This part enters the top of a container's corner casting, turns 90 degrees and carries the box.

Heights are from the underside of the spreader's lock block, which comes down onto the casting.

- ISO 1161 aperture: 124.5 × 63.5 mm, in a 28.5 mm wall. Keep 10 mm free under the wall once landed, so that the lock turns without load.
- It passes a guide with a 50 mm bore.
- An 8 mm cam plate at 148 mm must turn with it. The load leaves through the cam's upper face, at 156 mm.
- A rotary actuator of up to 250 Nm drives it through a slot 24.8 mm wide and 39.2 mm long, from 270 mm upward.
- Worst load: a 40 t box on four locks.
- It must be removable. Grit, salt and shocks are normal; 320 a year.

Four locks under 40 t carry 98 kN each. Heat-treated 42CrMo4 suits that load and the knocks. Nearly every surface is round, so the lock is turned from bar, and only the flats are milled.

The head is 104 × 56 mm: it drops through the aperture, and after a quarter turn overlaps its sides by about 20 mm each. It starts 38.5 mm below the block, which is the wall plus the free 10 mm. Its cone finds the hole.

The shank is 49.6 mm, to turn in the 50 mm bore. Above it, an M42 × 3 thread takes a nut, tightened onto the shank's shoulder, that rests on the cam. The thread relief, 38 mm across, is the weakest section: 98 kN over 1,134 mm² is 87 MPa, before tightening.

Flats 43 mm apart turn the cam, and a 24 mm tang fits the actuator.

The model, in build123d:

```python
"""Twistlock."""

import functools
import math
from build123d import *

T8 = 7.94
CENTRE_HOLE = 5.8
END_H = 270
BLOCK_H = 130
LOCK_D = 50
LOCK_TANG = 24
CASTING_WALL = 28.5
HEAD_L, HEAD_WIDTH, HEAD_H, TANG_D, TANG_L, LOCK_THREAD = 104, 56, 60, 38, 35, (42, 3)
LOCK_PLAY = 10  # under the casting's top wall when the spreader has landed, so that the head turns free
LOCK_NECK = CASTING_WALL + LOCK_PLAY
CAM_Z = BLOCK_H + 18
CAM_T = T8
CAM_FLATS = 43
LOCK_NUT_Z, LOCK_NUT_H, LOCK_TOP = CAM_Z + CAM_T, 38, END_H + TANG_L
S355 = "structural steel S355"
CRMO = "alloy steel 42CrMo4"
CUT = Mode.SUBTRACT
PIECES = {}


def piece(entry, note=""):
    """Enters the piece in the parts list under its function's name."""

    def enter(make):
        make = functools.cache(make)
        make.title = " ".join(w.capitalize() if w[1:2].isdigit() else w for w in make.__name__[5:].capitalize().split("_")) + note
        PIECES[make.title] = entry if "bought" in entry else {"folder": make.__name__[5:], **entry}
        return make

    return enter


def made(finish, material=S355):
    return piece({"material": material, "finish": finish})


def sin(angle):
    return math.sin(math.radians(angle))


def cos(angle):
    return math.cos(math.radians(angle))


def outline(*corners, mode=Mode.ADD):
    """Sketch feature: a closed outline through corners (x, y) or (x, y, radius)."""
    points, runs = [Vector(c[0], c[1]) for c in corners], []
    for k, corner in enumerate(corners):
        here = points[k]
        back, on = (points[k - 1] - here).normalized(), (points[(k + 1) % len(points)] - here).normalized()
        radius, half = corner[2] if len(corner) > 2 else 0, back.get_angle(on) / 2
        reach = radius * cos(half) / sin(half)
        runs.append([here + back * reach, here + (back + on).normalized() * (radius / sin(half) - radius), here + on * reach] if radius else [here])
    edges = []
    for before, run in zip(runs[-1:] + runs, runs):
        if (run[0] - before[-1]).length > 1e-5:
            edges.append(Edge.make_line(before[-1], run[0]))
        if len(run) > 1:
            edges.append(Edge.make_three_point_arc(*run))
    add(Face(Wire(edges)), mode=mode)


def both(half):
    return (-half, half)


def block(xs, ys, zs, mode=Mode.ADD):
    """Solid feature: a block between two x, two y and two z."""
    add(Solid.make_box(*(abs(b - a) for a, b in (xs, ys, zs)), Plane((min(xs), min(ys), min(zs)))), mode=mode)


def drill_point(d, x, y, z, way, angle=118):
    """Solid feature: the cone that a drill leaves beyond z, pointing up (1) or down (-1)."""
    add(Solid.make_cone(d / 2, 0, d / 2 * cos(angle / 2) / sin(angle / 2), Plane((x, y, z), z_dir=(0, 0, way))), mode=CUT)


def turned(*corners):
    """Solid feature: the profile (radius, z) revolved about z."""
    with BuildSketch(Plane.XZ) as profile:
        outline(*corners)
    revolve(profile.sketch, Axis.Z)


def twistlock_blank():
    """Head 104 long for the ISO 1161 top aperture. The M42 x 3 nut is tightened onto the shank's shoulder, and leaves the lock its end float."""
    r, head, crest, end = LOCK_D / 2 - 0.2, -LOCK_NECK, LOCK_THREAD[0] / 2, LOCK_NUT_Z + LOCK_NUT_H + 4
    with BuildPart() as blank:
        turned((0, head - HEAD_H), (14, head - HEAD_H), (HEAD_L / 2, head - 20), (HEAD_L / 2, head), (r, head, 3), (r, LOCK_NUT_Z),
               (crest - 2, LOCK_NUT_Z), (crest - 2, LOCK_NUT_Z + 6), (crest, LOCK_NUT_Z + 6), (crest, end), (TANG_D / 2, end + 2), (TANG_D / 2, LOCK_TOP - 1), (TANG_D / 2 - 1, LOCK_TOP), (0, LOCK_TOP))
    return blank.part


@made("blackened steel", CRMO)
def make_twistlock():
    with BuildPart() as lock:
        add(twistlock_blank())
        for way in (-1, 1):
            block(both(60), (way * HEAD_WIDTH / 2, way * 60), (-100, 0), CUT)
            block(both(30), (way * LOCK_TANG / 2, way * 30), (LOCK_TOP - TANG_L, LOCK_TOP), CUT)
            block(both(30), (way * CAM_FLATS / 2, way * 30), (CAM_Z - 1, LOCK_NUT_Z), CUT)
        drill_point(CENTRE_HOLE, 0, 0, LOCK_TOP, -1, 60)
    return lock.part


result = make_twistlock()
```
